- The turning body of a palletizing robot: it carries the arm and three drives. 400 a year, under a cloth suit.
- Datum: waist axis at the underside; x rearward, z up, w sideways from the middle plane.
- Below: reducer case, 300 mm spigot, sixteen M12 on 410 mm.
- Inside: a 276 mm gear at z = 16 to 41, its 150 mm bearing at z = 46 to 62, and a 100 mm cable tube.
- Waist motor: axis 168 mm out, 22.5° from the rear toward +w; flange at z = 92, 114.3 mm pilot, four M12 on 200 mm.
- Shoulder axis at x = −390, z = 380: two reducers, 328 mm bodies, seats at w = ±210, 24 M12 on 345 mm. Hubs between them reach w = ±160.
- Link pins, 50 mm: (154, 634) at w = 260; (−390, 640) at w = −260, pulled with 17 kN.
- Arm stops: 43 kN, 258 mm below the shoulder axis, on two buffers at w = ±40; the forearm drive's, alike, on one at w = −135.
- Zero pins, 8 mm: through each cheek at (−577, 430) into the hub behind it; through the base at x = −40, w = −236 into the pedestal.
- Cables: three clamps, a bracket on two screws and an earth stud, all M8.

Two reducers face each other across the arm, so the body is a fork: two cheeks on a round base. It is sand cast in ductile iron on its side, with one core between the cheeks.

- **Cheeks:** 33 mm thick with inner faces at w = ±170, 10 mm clear of the hubs. Ribs stiffen them outside.
- **Reducer seats:** both are finished in line in one holding, because the two drives carry one pair of hubs.
- **Nose:** a cross beam 87 mm deep and 65 mm high ties the cheeks and takes the stops. With 21.5 kN on each buffer, 130 mm from its cheek, it sees 2.8 kN m / 71 cm³ = 39 MPa at the buffers' threads.
- **Gear room:** bored from below. Its roof, a dome up to z = 80, holds the gear's bearing and the tube's seal.
- **Pins:** bosses on the cheeks reach out to w = ±260.

The waist motor stands on its own machined seat, with a web to the cheek.

The part in build123d (millimetres):

```python
"""Turret. Here y is up, and z is the brief's w."""

import math
from collections import namedtuple
from build123d import *

Holes = namedtuple("Holes", "name face points d depth kind through cast", defaults=("drill", False, 0))
Motor = namedtuple("Motor", "side flange pilot circle screw shaft shaft_length key stator brake encoder cord socket")
Hollow = namedtuple("Hollow", "d flange body spigot circle bolts bolt carrier height pilot out_circle out_bolts out_bolt tube sleeve hub gear_circle gear_screw bearing")
Stage = namedtuple("Stage", "module wheel pinion width")


def polar(radius, angle):
    return Vector(radius * math.cos(math.radians(angle)), radius * math.sin(math.radians(angle)))


def ring(diameter, count, start=0, at=(0, 0)):
    return [Vector(at) + polar(diameter / 2, start + 360 * k / count) for k in range(count)]


def facing(axis, at):
    """A face square to an axis, as (way out of the metal, its plane). Points on it are (x, y), (x, z) or (y, z), from either side."""
    plane = {"X": Plane.YZ.offset(at), "Y": Plane.XZ.offset(-at), "Z": Plane.XY.offset(at)}[axis[1]]
    return Vector(*(float(axis[0] + "1") * (axis[1] == name) for name in "XYZ")), plane


def mouths(holes, out=0):
    """A place at each hole of a group, z out of the metal."""
    way, plane = holes.face
    return [Location(Plane(plane.from_local_coords(Vector(p)) + way * out, x_dir=plane.x_dir, z_dir=way)) for p in holes.points]


SHOULDER_OFFSET, SHOULDER_HEIGHT = 390, 1640
POST = polar(600, 25)
ANCHOR = polar(260, 90)
SHOULDER = Vector(-SHOULDER_OFFSET, SHOULDER_HEIGHT)
CENTRE = [(0, 0)]
DRAFT = 1.5
SLOPE = math.tan(math.radians(DRAFT))
LEAD_IN = 1
PITCH = {3: 0.5, 4: 0.7, 5: 0.8, 6: 1, 8: 1.25, 10: 1.5, 12: 1.75, 16: 2, 20: 2.5, 24: 3}
CLEAR = {3: 3.4, 4: 4.5, 5: 5.5, 6: 6.6, 8: 9, 10: 11, 12: 13.5, 16: 17.5, 20: 22}
SINK = 2.24  # head of an ISO 10642 screw, in diameters
ON_BASE = (Align.CENTER, Align.CENTER, Align.MIN)
MAIN_MOTOR = Motor(174, 20, 114.3, 200, 12, 35, 75, 10, 240, 60, 60, 2, 50)
WAIST_REDUCER = Hollow(440, 30, 380, 300, 410, 16, 12, 320, 100, 200, 260, 12, 16, 100, 130, 180, 156, 8, (120, 150, 16))
WAIST_STAGE = Stage(3, 90, 22, 25)
GEAR_LEVEL = 16
PINION_FLOOR = 8
GEAR_COLLAR = 5
GEAR_FLOAT = 1.5
ROOF_GAP = 4
CASE_D = 328
CASE_FLANGE_D = 370
CASE_CIRCLE = 345
CASE_BOLTS = 24
HUB_FACE = 110
CHEEK_IN = 170
CHEEK_OUT = 203
CHEEK_SEAT = 210
ZERO_PIN = 8
ZERO_R = 194
ZERO_ANGLE = 165
WAIST_ZERO = (-40, 236)
EYE_R, EYE_WIDTH, EYE_GAP, HOST_WIDTH = 60, 56, 4, 50
PIN_D = 50
EYE_MIDDLE = EYE_GAP + EYE_WIDTH / 2
RETAINER_ROOM = 60
EAR = 146
TOP_ROD_W = EAR + EYE_MIDDLE
BELL_FACE = TOP_ROD_W + HOST_WIDTH / 2
BELL_W = BELL_FACE + EYE_MIDDLE
POST_FACE = BELL_W + HOST_WIDTH / 2
CRANK_W = -HUB_FACE - HOST_WIDTH / 2


def pin_hole(at, axis, level):
    return Holes("pin seat", facing(axis, level), [at], PIN_D, HOST_WIDTH, "bore", True, PIN_D - 8)


def zero_hole(axis, level, at, wall=0):
    return Holes("zero pin hole", facing(axis, level), [at], ZERO_PIN, wall or 20, "ream", bool(wall))


def stud_holes(name, axis, level, points, d=8, wall=0):
    """Threads for clamps or buffers, blind or through a wall."""
    return Holes(name + " threads", facing(axis, level), points, d, wall or 16, "tap", bool(wall))


def motor_recess(motor, face, at):
    """The room round a motor's pilot, in which its flange squeezes an O-ring by a fifth."""
    return Holes("O-ring recess", face, [at], round(motor.pilot + 2.65 * motor.cord, 1), 0.8 * motor.cord, "recess", cast=motor.pilot)


def gear_bearing_seat(reducer, roof, at):
    _, d, width = reducer.bearing
    return Holes("gear bearing seat", facing("-Y", roof), [at], d, GEAR_COLLAR - ROOF_GAP + width + GEAR_FLOAT, "bore", cast=reducer.tube - 4)


def tooling_holes(axis, level, points, depth):
    """The holes by which a casting is screwed to the machine's table."""
    return Holes("tooling holes", facing(axis, level), points, 6.5, depth, through=True)


PEDESTAL_TOP = 1160
WAIST = PEDESTAL_TOP + WAIST_REDUCER.height
TURRET_AXIS = SHOULDER - Vector(0, WAIST)
CHEEK_R, TURRET_PLATE_R, TURRET_PLATE, DOME_R, DOME_TOP, WAIST_MOTOR_SEAT = 218, 255, 36, 166, 80, 92
GEAR_ROOM = GEAR_LEVEL + WAIST_STAGE.width + ROOF_GAP
NEAR_CHEEK = [(-545, 228), (-320, 6), (200, 6), (200, 640), (105, 650), (45, 565), (-390, 565)]
FAR_CHEEK = [(-545, 228), (-320, 6), (150, 6), (150, 70), (-110, 230), (-235, 530), (-335, 640), (-445, 640), (-500, 540)]
CHEEK_WINDOW = [(-135, 125), (85, 125), (85, 455), (-100, 455), (-135, 380)]
WAIST_MOTOR_ANGLE = 22.5
WAIST_MOTOR_AT = polar(WAIST_STAGE.module * (WAIST_STAGE.wheel + WAIST_STAGE.pinion) / 2, WAIST_MOTOR_ANGLE)
RIB_WIDTH, RIB_TOP, LOWER_RIB, UPPER_RIB = 16, 225, [(-536, 235), (-315, 17), (-130, 17)], [(-285, 554), (50, 554)]
NOSE_FRONT = -455
NOSE_BACK = -368
BUFFER_LEVEL = 122
LUG_FLATS = 684
NOSE_BUFFERS = stud_holes("buffer", "-X", NOSE_FRONT, [(BUFFER_LEVEL, -40), (BUFFER_LEVEL, 40)], 10)
BACK_BUFFERS = NOSE_BUFFERS._replace(face=facing("+X", NOSE_BACK))
CRANK_BUFFERS = [holes._replace(points=[(BUFFER_LEVEL, CRANK_W)]) for holes in (NOSE_BUFFERS, BACK_BUFFERS)]
WAIST_BOLTS = Holes("reducer bolts", facing("-Y", 0), ring(WAIST_REDUCER.circle, WAIST_REDUCER.bolts, 180 / WAIST_REDUCER.bolts), 12, 24, "tap")
WAIST_GREASE = Holes("grease ports", facing("+Y", DOME_TOP), [(-70, -90), (0, 115)], 10, DOME_TOP - GEAR_ROOM, "tap", True)
TURRET_STUDS = stud_holes("bracket", "+Y", DOME_TOP, [(-105, -22), (-105, 22)])
TURRET_EARTH = stud_holes("earth", "+Y", DOME_TOP, [(-85, 100)])
NEAR_CLAMPS = stud_holes("clamp", "+Z", CHEEK_OUT, [(150, 330), (-190, 100)])
FAR_CLAMPS = stud_holes("clamp", "-Z", -CHEEK_OUT, [(-190, 100)])
TURRET_TOOLING = [tooling_holes("+Z", CHEEK_OUT, [(170, 200), (170, 520), (-150, 525)], CHEEK_OUT - CHEEK_IN),
                  *(tooling_holes(axis, level, [(-592, 380)], CHEEK_OUT - CHEEK_IN + 2) for axis, level in (("+Z", CHEEK_OUT + 2), ("-Z", -CHEEK_OUT - 2))),
                  tooling_holes("+Y", TURRET_PLATE, [(-275, -110), (-275, 110), (205, -120), (50, 233), (50, -233)], TURRET_PLATE)]
TURRET_HOLES = [
    Holes("gear room", facing("-Y", 0), CENTRE, WAIST_REDUCER.spigot, GEAR_ROOM, "bore", cast=WAIST_REDUCER.spigot - 10), gear_bearing_seat(WAIST_REDUCER, GEAR_ROOM, (0, 0)), WAIST_BOLTS,
    zero_hole("+Y", TURRET_PLATE, (WAIST_ZERO[0], -WAIST_ZERO[1]), TURRET_PLATE),
    Holes("tube way", facing("+Y", DOME_TOP), CENTRE, WAIST_REDUCER.tube + 6, DOME_TOP - GEAR_ROOM, "bore", True, WAIST_REDUCER.tube - 4),
    Holes("seal seat", facing("+Y", DOME_TOP), CENTRE, WAIST_REDUCER.tube + 20, 12, "bore", cast=WAIST_REDUCER.tube + 6),
    Holes("pinion room", facing("+Y", WAIST_MOTOR_SEAT), [WAIST_MOTOR_AT], 82, WAIST_MOTOR_SEAT - PINION_FLOOR, "bore", cast=72),
    Holes("motor pilot", facing("+Y", WAIST_MOTOR_SEAT), [WAIST_MOTOR_AT], MAIN_MOTOR.pilot, 8, "bore", cast=82),
    Holes("motor screws", facing("+Y", WAIST_MOTOR_SEAT), ring(MAIN_MOTOR.circle, 4, 45, WAIST_MOTOR_AT), 12, 18, "tap"),
    motor_recess(MAIN_MOTOR, facing("+Y", WAIST_MOTOR_SEAT), WAIST_MOTOR_AT), WAIST_GREASE, TURRET_STUDS, TURRET_EARTH,
    *(holes for axis, level in (("+Z", CHEEK_SEAT), ("-Z", -CHEEK_SEAT)) for holes in (
        Holes("reducer seat", facing(axis, level), [TURRET_AXIS], CASE_D, CHEEK_SEAT - CHEEK_IN, "bore", True, CASE_D - 10),
        Holes("ring bolts", facing(axis, level), ring(CASE_CIRCLE, CASE_BOLTS, 7.5, TURRET_AXIS), 12, 24, "tap"))),
    *(zero_hole(axis, sign * (CHEEK_OUT + 2), TURRET_AXIS + polar(ZERO_R, ZERO_ANGLE), CHEEK_OUT + 2 - CHEEK_IN) for axis, sign in (("+Z", 1), ("-Z", -1))),
    pin_hole(TURRET_AXIS + POST, "+Z", POST_FACE), pin_hole(TURRET_AXIS + ANCHOR, "-Z", -POST_FACE), NOSE_BUFFERS, BACK_BUFFERS, *CRANK_BUFFERS, NEAR_CLAMPS, FAR_CLAMPS, *TURRET_TOOLING]


def block(x0, x1, y0, y1, z0, z1, mode=Mode.ADD):
    with Locations(((x0 + x1) / 2, (y0 + y1) / 2, (z0 + z1) / 2)):
        Box(abs(x1 - x0), abs(y1 - y0), abs(z1 - z0), mode=mode)


def drum(d, y0, y1, at=(0, 0), mode=Mode.ADD):
    """A cylinder along y, at (x, z)."""
    with Locations(Plane((Vector(at).X, y0, Vector(at).Y), z_dir=(0, 1, 0))):
        Cylinder(d / 2, y1 - y0, align=ON_BASE, mode=mode)


def boss(at, radius, top, root=0, mode=Mode.ADD):
    """A drafted boss, or a pocket, that has its radius at the top and widens toward the root."""
    height = abs(top - root)
    with Locations(Plane((Vector(at).X, Vector(at).Y, root), x_dir=(1, 0, 0), z_dir=(0, 0, top - root))):
        Cone(radius + SLOPE * height, radius, height, align=ON_BASE, mode=mode)


def drill(*groups):
    """Cuts groups of holes. A blind thread has three pitches of tap drill under it, and a bore its lead-in."""
    tools = []
    for holes in groups:
        r, depth = holes.d / 2, holes.depth + 2 * holes.through
        steps = [(r, 0), (r, -depth)]
        if holes.kind == "tap" and not holes.through:
            pitch = PITCH[holes.d]
            steps += [(r - pitch / 2, -depth), (r - pitch / 2, -depth - 3 * pitch)]
        elif holes.kind == "bore":
            steps[:1] = [(r + LEAD_IN, 0), (r, -LEAD_IN)]
        elif holes.kind == "sink":
            steps = [(SINK * r, 0), (CLEAR[holes.d] / 2, CLEAR[holes.d] / 2 - SINK * r), (CLEAR[holes.d] / 2, -depth)]
        tool = Solid.revolve(Plane.XZ * Face(Wire.make_polygon([(0, steps[0][1]), *steps, (0, steps[-1][1])])), 360, Axis.Z)
        tools += [mouth * tool for mouth in mouths(holes)]
    if tools:
        add(tools, mode=Mode.SUBTRACT)


def outline(points, radius=0):
    """A polygon with round corners."""
    points = [Vector(p) for p in points]
    clockwise = sum(a.cross(b).Z for a, b in zip(points, points[1:] + points[:1])) < 0
    with BuildSketch() as sketch:
        Polygon(*(points[::-1] if clockwise else points), align=None)
        if radius:
            fillet(sketch.vertices(), radius)
    return sketch.sketch


def band(line, widths):
    """The corners of a strip along a line of points."""
    line = [Vector(p) for p in line]
    runs = [(b - a).normalized() for a, b in zip(line, line[1:])]
    across = [Vector(-(a + b).Y, (a + b).X) / (1 + a.dot(b)) for a, b in zip(runs[:1] + runs, runs + runs[-1:])]
    return [p - n * w / 2 for p, n, w in zip(line, across, widths)] + [p + n * w / 2 for p, n, w in zip(line, across, widths)][::-1]


def drafted(sketch, root, top, edge=0):
    """A sketch drawn from root to top with draft, its top edge rounded."""
    with BuildPart() as part:
        extrude(sketch, abs(top - root), taper=DRAFT)
        if edge:
            fillet(part.edges().group_by(Axis.Z)[-1], edge)
    return Pos(0, 0, root) * (part.part if top > root else part.part.mirror(Plane.XY))


def turret_casting(stock=0):
    with BuildPart() as part:
        for sign, cheek, lug in ((1, NEAR_CHEEK, POST), (-1, FAR_CHEEK, ANCHOR)):
            add(drafted(outline(cheek, 20), sign * CHEEK_IN, sign * CHEEK_OUT, 6))
            add(drafted(Pos(TURRET_AXIS) * Face(Wire.make_circle(CHEEK_R)), sign * CHEEK_IN, sign * (CHEEK_OUT + 2), 8))
            boss(TURRET_AXIS, CASE_FLANGE_D / 2 + 3, sign * (CHEEK_SEAT + stock), sign * CHEEK_IN)
            boss(TURRET_AXIS + lug, EYE_R - 6, sign * (POST_FACE + stock), sign * CHEEK_IN)
        for sign, rib in ((1, UPPER_RIB), (1, LOWER_RIB), (-1, LOWER_RIB)):
            add(drafted(outline(band(rib, [RIB_WIDTH] * len(rib)), 6), sign * (CHEEK_OUT - 8), sign * RIB_TOP, 4))
        add(drafted(outline(CHEEK_WINDOW, 35), CHEEK_SEAT, CHEEK_IN - 1), mode=Mode.SUBTRACT)
        floor = [(-325, 10), (140, 10), (140, TURRET_PLATE), (-312, TURRET_PLATE), (NOSE_BACK, 90), (NOSE_BACK, 155), (NOSE_FRONT, 155), (NOSE_FRONT, 90), (-402, 90)]
        extrude(outline(floor, 8), CHEEK_IN, both=True)
        drum(2 * TURRET_PLATE_R, 10, TURRET_PLATE)
        drum(WAIST_REDUCER.d + 10, -stock, 20)
        drum(2 * DOME_R, 20, DOME_TOP)
        drum(MAIN_MOTOR.side, 20, WAIST_MOTOR_SEAT + stock, WAIST_MOTOR_AT)
        block(95, 196, 20, DOME_TOP, WAIST_MOTOR_AT.Y, CHEEK_IN)  # web from the motor's seat to the cheek
        for at in ring(MAIN_MOTOR.circle - 8, 4, 45, WAIST_MOTOR_AT):
            drum(38, 20, WAIST_MOTOR_SEAT + stock, at)
        drum(72, PINION_FLOOR, WAIST_MOTOR_SEAT + 10, WAIST_MOTOR_AT, Mode.SUBTRACT)
        drum(WAIST_REDUCER.spigot - 10, -10, GEAR_ROOM, mode=Mode.SUBTRACT)
        drum(WAIST_REDUCER.tube - 4, 0, DOME_TOP + 10, mode=Mode.SUBTRACT)
        for sign, lug in ((1, POST), (-1, ANCHOR)):
            boss(TURRET_AXIS, CASE_D / 2 - 5, sign * CHEEK_IN, sign * (CHEEK_SEAT + 10), Mode.SUBTRACT)
            boss(TURRET_AXIS + lug, RETAINER_ROOM / 2, sign * (POST_FACE - HOST_WIDTH), sign * CHEEK_IN, Mode.SUBTRACT)
    return part.part


with BuildPart() as part:
    add(turret_casting())
    block(-500, 250, LUG_FLATS, LUG_FLATS + 20, -POST_FACE, POST_FACE, Mode.SUBTRACT)  # it stands on these flats to be bored
    drill(*TURRET_HOLES)

result = part.part
```
